This panel closes the rear of the lower cavity in a self-cleaning double oven (480 °C). Positions are from the panel's centre, x across and z up; depths are from its inner face at the margin.

- Floor, roof and side panels form a 626 x 452 opening, corner radius 28, ending 3 mm in front. Floor and roof step out to lap the side panels, which leaves four grooves in the opening, 3 mm wide and up to 1.1 mm deep, at x = ±313, z = ±194 to ±197. The joint must be tight, and the whole is enamelled afterwards.
- Insulation starts 16 mm behind.
- A cut-out's stem touches the rear face at (150, 150), 5 mm behind.
- Heater legs pass at x = -25, 0 and 25, z = 210, with terminals needing 9 mm; a 9 mm sensor passes at (-1, 193). A flat plate over both, x ±50.5, z 181 to 217, is fixed at (±35.5, 194.5). It clamps the sensor's flange, 84 x 14 and 1 mm thick, to the panel.
- Hangers need flat areas, 18 x 32, at (±270, -150).
- The upper oven's back must share the draw tools. Its fan is centred at (0, -30), with a ring heater of 93 mm outer radius reaching 7.3 mm behind. A baffle over both is screwed to the panel at (±175, -147) and (±175, 87), 1.5 mm behind.
- 20,000 a year, plus as many upper backs.

The panel has to seal, take enamel and share its tools, so it is a shallow pan drawn from 1 mm DC04EK, an enamelling steel to EN 10209, then trimmed and pierced. It is enamelled after welding. Plain DC01 won't do, as it is no enamelling grade: hydrogen taken up in firing can flake the enamel off (fishscale).

- **Rim:** it stands 12 mm forward, inside the other panels, which gives a 9 mm lap for a laser weld. At 625.8 x 451.8 outside, it leaves 0.1 mm a side. At the four grooves, however, the gap grows to 1.2 mm, too much for a laser weld in 1 mm sheet, and the joint would leak there. So each groove is filled from behind by TIG welding with low-carbon steel wire, over its whole 3 mm, before enamelling.
- **Margin:** left flat for the hangers.
- **Field:** sunk 4 mm, which puts its rear face at the cut-out's stem and stiffens the sheet.
- **Pad:** raised 2 mm at the top, a flat seat for the sensor's flange, on which the plate lies.
- **Land:** 1.5 mm deep round the well, a flat seat for the upper oven's baffle.
- **Well:** 12.5 mm deep with 45-degree walls. This oven has no fan, but the shared tool forms it; in the upper oven it clears the ring heater by 5 mm. A round bowl in its middle goes to 15 mm, where the rear face just reaches the insulation.

Only the piercing differs: the fan's holes are left out here. Two 3 mm holes low in the panel are closed by rivets.

The part in FreeCAD (millimetres):

```python
"""Lower cavity back. x is across and y up (the brief's z); z runs toward the door from the margin's rear face, so the brief's depths start at z = 1."""

from math import atan2, tan

import FreeCAD as App
import Part
from FreeCAD import Vector

T = 1  # sheet, DC04EK for enamelling
BLEND = 2.5  # inside radius of pressed features
SMALL = 2.9  # tapping screws
PILOT = {SMALL: 2.2}
CAV_W = 626
CAV_H = 452
CAV_R = 28
RIM = 12
SEAM = 0.1
FAN_Z = -30
FIELD, LAND, WELL, BOWL, PAD = -4, -1.5, -12.5, -15, 2  # levels of the cavity back, toward the door
BAFFLE_SCREWS = [(x, z) for x in (-175, 175) for z in (-117, 117)]
SPARE_HOLES = [(x, FAN_Z + z) for x, z in BAFFLE_SCREWS[::2]]  # rivets close them
PLATE_SCREWS, SENSOR_AT = [(-35.5, 194.5), (35.5, 194.5)], (-1, 193)
TERMINAL_HOLE = 9
BROIL_Z = 210
LEG_X = 25
BROIL_LEGS = [(i * LEG_X, BROIL_Z) for i in (-1, 0, 1)]  # the middle one is the earth


def outline(corners, by, z):
    """A wire at height z through counterclockwise corners (x, y, radius), inset by by. A single corner is a circle."""
    up = Vector(0, 0, 1)
    if len(corners) == 1:
        x, y, r = corners[0]
        return Part.Wire(Part.Circle(Vector(x, y, z), up, r - by).toShape())
    points = [Vector(x, y, z) for x, y, r in corners]
    arcs = []
    for i, p in enumerate(points):
        r = corners[i][2]
        a = (p - points[i - 1]).normalize()
        b = (points[(i + 1) % len(points)] - p).normalize()
        side = 1 if a.cross(b).z > 0 else -1  # -1 at a reentrant corner
        n, m = up.cross(a), up.cross(b)
        centre = p - a * (r * tan(a.getAngle(b) / 2)) + n * (side * r)
        arcs.append([centre - w * (side * r - by) for w in (n, (n + m).normalize(), m)])
    edges = []
    for arc, following in zip(arcs, arcs[1:] + arcs[:1]):
        edges += [Part.Arc(*arc).toShape(), Part.LineSegment(arc[2], following[0]).toShape()]
    return Part.Wire(edges)


def mirrored(half):
    return half + [(-x, *rest) for x, *rest in reversed(half)]


def oblong(w, h, r, at=(0, 0)):
    return [(at[0] + i * w / 2, at[1] + j * h / 2, r) for i, j in ((1, -1), (1, 1), (-1, 1), (-1, -1))]


def edges_at(shape, z):
    """The edges of shape that lie flat at height z."""
    return [e for e in shape.Edges if abs(e.BoundBox.ZMin - z) < 0.1 and abs(e.BoundBox.ZMax - z) < 0.1]


def emboss(body, foot, run, level, to, skin):
    """Raises or sinks the floor of body from the outline foot, over the run of the wall. skin: 0 under the sheet, T on it."""
    grow = skin * tan(atan2(to - level, run) / 2)
    rims = [outline(foot, -grow, level + skin), outline(foot, run - grow, to + skin)]
    tool = Part.makeLoft(rims, True, True)
    tool_end = edges_at(tool, to + skin)
    upper, lower = BLEND + skin, BLEND + T - skin
    if to < level:
        body = body.fuse(tool.makeFillet(lower, tool_end))
        radius = upper
    else:
        body = body.cut(tool.makeFillet(upper, tool_end))
        radius = lower
    box = rims[0].BoundBox
    box.enlarge(0.2)
    around_foot = [e for e in edges_at(body, level + skin) if box.isInside(e.BoundBox)]
    return body.makeFillet(radius, around_foot)


def back_form(skin):
    """The space in front of one face of the sheet, up to the rim."""
    well = [(199, 110, 16), (156, 110, 14), (142, 118, 25)]
    gap = SEAM + skin
    body = Part.Face(outline(oblong(CAV_W, CAV_H, CAV_R), gap, skin)).extrude(Vector(0, 0, RIM + T - skin))
    body = body.makeFillet(BLEND + T - skin, edges_at(body, skin))
    body = emboss(body, mirrored([(225, -214, 26), (225, 206, 26), (91, 206, 18), (91, 156, 18)]), 4.5, 0, FIELD, skin)
    body = emboss(body, oblong(136, 46, 14, (0, 198)), 4, 0, PAD, skin)
    body = emboss(body, oblong(420, 254, 26, (0, FAN_Z)), 3, FIELD, LAND, skin)
    body = emboss(body, mirrored([(x, FAN_Z - z, r) for x, z, r in well[::-1]] + [(x, FAN_Z + z, r) for x, z, r in well]), 11, LAND, WELL, skin)
    return emboss(body, [(0, FAN_Z, 130 / 2)], 3, WELL, BOWL, skin)


holes = [
    Part.makeCylinder(diameter / 2, RIM + T - BOWL, Vector(x, y, BOWL))
    for points, diameter in (
        (SPARE_HOLES, 3),
        (PLATE_SCREWS, PILOT[SMALL]),
        ([SENSOR_AT], 10),
        (BROIL_LEGS, TERMINAL_HOLE),
    )
    for x, y in points
]

result = back_form(0).cut(back_form(T)).cut(holes)
Part.show(result)
```
